A robot's torso is a frame of two upright plates. It stands on a cross joint at the waist, and this bracket joins the frame to the cross.

Datum: the cross's centre; x sideways, y back, z up.
- Cross: needs 42.1 between supports, on 12 mm pins along x. Each pin has a 30 mm cap with six M2.5 on a 23 circle.
- Plates: inner faces at y ±44, lower edges at z 29, about 104 wide just above that. The front plate is 4 thick, the rear one 8, thinning to 4 below z 38. They may be drilled to suit.
- Drive: 86 across, bolted to the rear plate's inner face. Its axis runs along y at x 0, z 83, and it reaches forward to y -23.
- The joint's lower half carries supports at y ±21 to ±28, rising to z 16 from a floor at z -27. The torso pitches 30° forward and 15° back over them, and rolls 15° to either side.
- Peak vertical force through the cross: 6.7 kN, either way.
- A 9 mm cable rises through the centre.
- A light skin piece hangs under the bracket.
- 100 a year. The plates must come off for repair.

The 6.7 kN has to pass from two pins into two thin plates. Screws alone won't do: eight M4 clamping with about 4 kN each hold roughly 8 × 4 × 0.15 = 4.8 kN by friction. So four 8 mm dowels take the shear, two in each plate. Each carries 1.7 kN, or 33 MPa, and the M4 only clamp.

The dowels sit at x ±41, z 46, in ears that rise at the corners of an 8 mm base. Their holes are reamed through plate and bracket together, and the bracket's are then opened to a sliding fit, so that the dowels are tight in the plates only. The ears are 12 deep and open behind, so a dowel can be knocked through to part them. The rear ears' inner top corners clear the drive by 0.9, and the base clears it by 2.

Two 7 mm lugs taper down from the base to the pins. When the torso rolls 15°, they reach down to about z -23, still clear of the floor at -27. The base's underside is at z 30, above the lower supports when they swing to about z 28. A 38 × 76 window passes the cable.

I mill it from 7075-T6 in one piece, which keeps both pin bores in line. Two M3 threads at x ±45 take the skin piece.

The model, in CadQuery:

```python
"""Torso bracket. The cross's centre, which is the brief's datum, lies at z = 799 here (WAIST_Z)."""

import cadquery as cq

WAIST_Z = 799
PITCH = {4: 0.7}
FLANGE = 1  # of a plain bush
SEAT = 0.01
SIDE = 44
WAIST_CROSS = dict(half=20, bush=12, lug=7, r=16, cap_screws=(23, 6))
CROSS_GAP = FLANGE + 0.05
TORSO_FOOT = 829
TORSO_FOOT_BOLTS = (-38, -26, 26, 38)
FOOT_DOWEL, FOOT_DOWEL_AT, FOOT_EAR = 8, (41, 845), (8, 12)  # the dowels that take the waist's shear; how far their ears reach round them, and their depth
BAND_POSTS = [(-45, 0), (45, 0)]


def tapped(body, m, depth):
    """Blind threads, drilled on by two pitches for the tap."""
    for side in (-1, 1):
        face = cq.Workplane("XZ", origin=(0, side * SIDE, TORSO_FOOT + 4))
        points = [(x, 0) for x in TORSO_FOOT_BOLTS]
        for d, deep in ((m - PITCH[m], depth + 2 * PITCH[m]), (m, depth)):
            body = body.cut(face.pushPoints(points).circle(d / 2).extrude(side * deep))
    return body


c = WAIST_CROSS
lug, (ear_x, ear_z), (reach, deep) = c["half"] + CROSS_GAP, FOOT_DOWEL_AT, FOOT_EAR
foot = cq.Workplane("XY", origin=(0, 0, TORSO_FOOT))
ear_top = ear_z + reach - TORSO_FOOT

# the plate, with an ear standing on each corner
bracket = (
    foot.rect(104, 2 * SIDE)
    .extrude(ear_top)
    .edges("|Z")
    .fillet(6)
    .faces(">Z")
    .workplane()
    .rect(2 * (ear_x - reach), 2 * SIDE)
    .cutBlind(8 - ear_top)
    .faces(">Z")
    .workplane()
    .rect(104, 2 * (SIDE - deep))
    .cutBlind(8 - ear_top)
    .cut(foot.rect(38, 76).extrude(8).edges("|Z").fillet(8.5))
)

# the fork's lugs
for x in (-lug - c["lug"], lug):
    bottom = WAIST_Z - c["r"]
    bracket = bracket.union(
        cq.Workplane("YZ", origin=(x, 0, 0))
        .polyline([(10, bottom), (SIDE, TORSO_FOOT), (-SIDE, TORSO_FOOT), (-10, bottom)])
        .close()
        .extrude(c["lug"])
        .edges("|X")
        .edges("<Z")
        .fillet(15)
    )

# trunnion seats and cap screws, in line through both lugs
screw_circle, screws = c["cap_screws"]
bracket = bracket.cut(
    cq.Workplane("YZ", origin=(0, 0, WAIST_Z))
    .circle((c["bush"] + SEAT) / 2)
    .extrude(lug + c["lug"], both=True)
).cut(
    cq.Workplane("YZ", origin=(0, 0, WAIST_Z))
    .polarArray(screw_circle / 2, 0, 360, screws)
    .circle(2.5 / 2)
    .extrude(lug + c["lug"], both=True)
)

bracket = tapped(bracket, 4, 7.5)

# Each dowel can be knocked through its ear to part the plates
bracket = bracket.cut(
    cq.Workplane("XZ", origin=(0, 0, ear_z))
    .pushPoints([(-ear_x, 0), (ear_x, 0)])
    .circle((FOOT_DOWEL + SEAT) / 2)
    .extrude(SIDE, both=True)
)
bracket = bracket.cut(foot.pushPoints(BAND_POSTS).circle(3 / 2).extrude(8))

result = bracket
```
